- Must keep a 12 mm hinge axle from sliding out and from turning in its bracket; an angle sensor reads off that axle.
- Origin on the axle's axis, at the bracket's flat face, in mm.
- The axle has a slot from 0.1 below the face to 2.0 above it, cut to a flat 4.5 from the axis.
- An M3 tapped hole lies 15 from the axis, square to the flat.
- Bush friction twists the axle by about 1.5 N·m, in both directions.
- Dry indoor air, and sweat from hands.
- Quantity: five a year.

The slot leaves 2.1 mm, and the job is to fill it with a straight edge. A flat piece of 1.9 mm 304 sheet, laser cut, does that without any machining and doesn't rust.

The flat on a 12 mm axle at 4.5 mm from its axis is 7.9 mm long. I make the edge 14 mm from corner to corner, of which 12.9 mm stays straight after rounding, so it covers the whole flat and takes twist in either direction near the flat's ends. From there the outline widens to a 4.5 mm radius round each of two screws.

The screws are M4, 15 mm from the axis and 8 mm to either side of the middle, in 4.5 mm holes. That play lets the fitter push the edge hard against the flat before tightening, which takes the backlash out of the sensor's reading.

A single M3 screw in the middle doesn't hold the twist. 1.5 N·m is 380 N at the flat's end, 4 mm from the middle, and it also tries to pivot the keeper on its only screw. An M3 stainless screw clamps with about 1.5 kN, which at a friction of 0.15 holds 225 N and about 0.6 N·m. The keeper then slips, and the axle can turn about 9° either way before it jams, which spoils the sensor's reading.

The two M4 screws do hold it. Tightened to 2 N·m, each clamps with 2.5 kN and holds 375 N, and the more loaded one has to hold 285 N.

I ask the bracket's designer for two M4 tapped holes in place of the M3, 8 mm to either side of it, through the 5.9 mm wall. The screws are M4 x 6 with button heads: they reach 4.1 mm into the wall and don't come out behind it.

The part in FreeCAD (millimetres):

```python
"""Axle keeper."""

import math
import FreeCAD as App
import Part
from FreeCAD import Vector

CLEAR = {2: 2.2, 2.5: 2.9, 3: 3.4, 4: 4.5, 5: 5.5, 6: 6.6, 10: 10.5}
KEEPER_T, KEEPER_EDGE, KEEPER_SCREWS = 1.9, 4.5, [(8, 15), (-8, 15)]  # it lies in a slot of the knee axle; its M4 screws, tightened to 2 N m, hold the axle's twist
CORNER_X, CORNER_R, HUB_R = 7, 1, 4.5


def flip(point):
    """The same point on the other side of the YZ plane."""
    return Vector(-point.x, point.y, point.z)


# The right side runs from the rounded corner to a tangent point on the hub round the screw
corner = Vector(CORNER_X, KEEPER_EDGE, 0)
hub = Vector(*KEEPER_SCREWS[0], 0)
to_hub = hub - corner
angle = math.atan2(to_hub.y, to_hub.x) - math.asin(HUB_R / to_hub.Length)
back = CORNER_R * math.tan(angle / 2)

corner_start = corner - Vector(back, 0, 0)
corner_mid = corner_start + Vector(0, CORNER_R, 0) + Vector(math.sin(angle / 2), -math.cos(angle / 2), 0) * CORNER_R
corner_end = corner + Vector(math.cos(angle), math.sin(angle), 0) * back
hub_start = hub + Vector(math.sin(angle), -math.cos(angle), 0) * HUB_R
hub_mid = hub + Vector(math.cos(angle / 2), math.sin(angle / 2), 0) * HUB_R
hub_end = hub + Vector(0, HUB_R, 0)

edges = [
    Part.LineSegment(flip(corner_start), corner_start).toShape(),
    Part.Arc(corner_start, corner_mid, corner_end).toShape(),
    Part.LineSegment(corner_end, hub_start).toShape(),
    Part.Arc(hub_start, hub_mid, hub_end).toShape(),
    Part.LineSegment(hub_end, flip(hub_end)).toShape(),
    Part.Arc(flip(hub_end), flip(hub_mid), flip(hub_start)).toShape(),
    Part.LineSegment(flip(hub_start), flip(corner_end)).toShape(),
    Part.Arc(flip(corner_end), flip(corner_mid), flip(corner_start)).toShape(),
]
keeper = Part.Face(Part.Wire(edges)).extrude(Vector(0, 0, KEEPER_T))

for x, y in KEEPER_SCREWS:
    keeper = keeper.cut(Part.makeCylinder(CLEAR[4] / 2, KEEPER_T + 2, Vector(x, y, -1)))

result = keeper
Part.show(result)
```
